- Joins the two magnetic ends of a solenoid's pressure tube, and makes the flux cross the working gap instead of running along the wall.
- Positions are along the tube's axis, in mm, from the valve's end face.
- Pole piece: 23 in diameter up to 24, then an 18.05 spigot to its face at 28.
- Guide tube: a 19.15 spigot from 34.5 to 36, then 23 in diameter; its bore is 18.0.
- Armature: 17.9 in diameter over its plating, guided by the guide tube. Its front face moves between 31 and 28.
- The coil, bore 23.3, slides over the outside.
- Both joints are permanent and oil-tight.
- Oil pressure inside: 206 bar.
- Quantity: 3,000 a year.

The sleeve must be non-magnetic, weldable and strong enough for 206 bar. Stainless steel 304 is all three, and a plain round part like this is turned from bar.

It runs from 24 to 36 mm, so it surrounds the whole gap between 28 and 31. The outside is 23 mm, flush with both neighbours, so the coil slides over. The bore is 18.1 mm, 0.1 over the guide tube's, so the armature runs on the guide tube and not here.

The full wall bears 20.6 × (11.5² + 9.05²)/(11.5² − 9.05²) = 88 MPa. At the guide tube a 19.2 mm counterbore, 1.5 mm deep, centres the spigot. It leaves a 1.9 mm wall to weld, which bears 5,960 N over 126 mm², or 47 MPa.

The model, in FreeCAD:

```python
"""Tube sleeve. The non-magnetic middle of the core tube, round the working gap."""

import FreeCAD as App
import Part
from FreeCAD import Vector

TUBE_D = 23
SLEEVE_AT = (24, 36)
SLEEVE_BORE = 18.1
SPIGOT_D = 19.2
SPIGOT_L = 1.5


def turned(*outline):
    """A solid of revolution about z, from (diameter, z) corners."""
    points = [Vector(d / 2, 0, z) for d, z in outline]
    profile = Part.Face(Part.makePolygon(points + points[:1]))
    return profile.revolve(Vector(0, 0, 0), Vector(0, 0, 1), 360)


start, end = SLEEVE_AT

result = turned((SLEEVE_BORE, start), (TUBE_D, start), (TUBE_D, end), (SPIGOT_D, end), (SPIGOT_D, end - SPIGOT_L),
                (SLEEVE_BORE, end - SPIGOT_L))
Part.show(result)
```
